A gallery in a plate heat exchanger ends at a 14 mm hole in a 0.3 mm plate, and it has to be shut there for good. The same piece must back the corner of that plate, which otherwise hangs free in front of a flat cover.

Take the hole's axis as datum, with x towards the near long side, y towards the near end and z towards the cover. Plate and cover lie 2.05 mm apart, and 0.05 mm of that is joint filler already laid on the cover. The plate is flat out to x = 16.5 and y = 14.5, where its edge bends away round a 10 mm corner. Inwards, ribs leave free a 25 mm circle about the axis, and the corner outward of x = −11 and y = −3.

The piece must find its own centre in the hole; a jig squares its corner while it is tacked to the cover. At test, water or glycol presses on it through the hole at 12 bar; in service it reaches 120 °C. We need 20,000 a year.

At 12 bar the hole passes 1.2 × 154 = 185 N. The cover behind takes that load, provided the piece fills the gap round the hole. So the disc is 1.95 mm thick, and a 0.05 mm copper foil on the plate's side makes up the remaining 2.0 mm and brazes that joint.

Its outline joins a 24 mm circle round the hole to the whole flat corner, out to x = 16.3 and y = 14.3. A plain round disc would shut the hole but leave the corner hanging. Inwards it stops at x = −10.5 and y = −2.5 outside the circle, 0.5 mm clear of the ribs.

A 13.8 mm peg centres it with 0.1 mm a side. The peg is half-sheared 0.6 mm out of the sheet, so it needs no second piece. It passes foil and plate with 0.25 mm to spare, and 1.35 mm of the thickness stays unsheared. Behind the peg this leaves a recess 0.6 mm deep, where the piece doesn't touch the cover. The 185 N gets there through the unsheared ring, 1.35 × 43.4 = 58.6 mm², at 3.2 MPa, which is little for 304.

304 precision strip resists the liquid and gives an even thickness. Stamping makes the outline and peg in one tool, and tumbling removes the burrs.

The model, in build123d:

```python
"""Spacer disc. Shuts a gallery and backs its corner; a half-sheared peg centres it in the plate's hole. Z = 0 is the face towards the plate"""

from build123d import *

DEPTH = 2
FOIL = 0.05
LENGTH, WIDTH, CORNER = 150, 78, 10  # of the plate, at the root of its bent edge
HOLE_X, HOLE_Y = 22, 60
LAND_D = 25
SMALL_SEAT = 14
BRAZE_GAP = 0.1  # round the peg in the plate's hole; the flat face round the peg seals
SPACER = DEPTH - FOIL
SPACER_D, SPACER_INSET = LAND_D - 1, 0.7  # clear of the ribs, and out to the bend of the plate's edge
SPACER_BACK_X, SPACER_BACK_Y, SPACER_R = 10.5, 2.5, 1.5  # how far its corner reaches back past the hole's axis, and the radius where it ends
PEG_H = 0.6
DOWN = (Align.CENTER, Align.CENTER, Align.MAX)


def spacer_outline():
    """The flat round the gallery's hole and the whole corner beyond it, about the hole's axis."""
    with BuildSketch() as outline:
        with Locations((-HOLE_X, -HOLE_Y)):
            RectangleRounded(WIDTH - 2 * SPACER_INSET, LENGTH - 2 * SPACER_INSET, CORNER - SPACER_INSET)
        with Locations((-SPACER_BACK_X, -SPACER_BACK_Y)):
            Rectangle(WIDTH, WIDTH, align=Align.MIN, mode=Mode.INTERSECT)
        Circle(SPACER_D / 2)
        fillet(outline.vertices().sort_by_distance((WIDTH, WIDTH))[2:], SPACER_R)
    return outline.sketch


outline = spacer_outline()
with BuildPart() as disc:
    extrude(outline, SPACER)
    Cylinder(SMALL_SEAT / 2 - BRAZE_GAP, PEG_H, align=DOWN)
    with Locations((0, 0, SPACER)):
        Hole(SMALL_SEAT / 2 - BRAZE_GAP, PEG_H)

result = disc.part
```
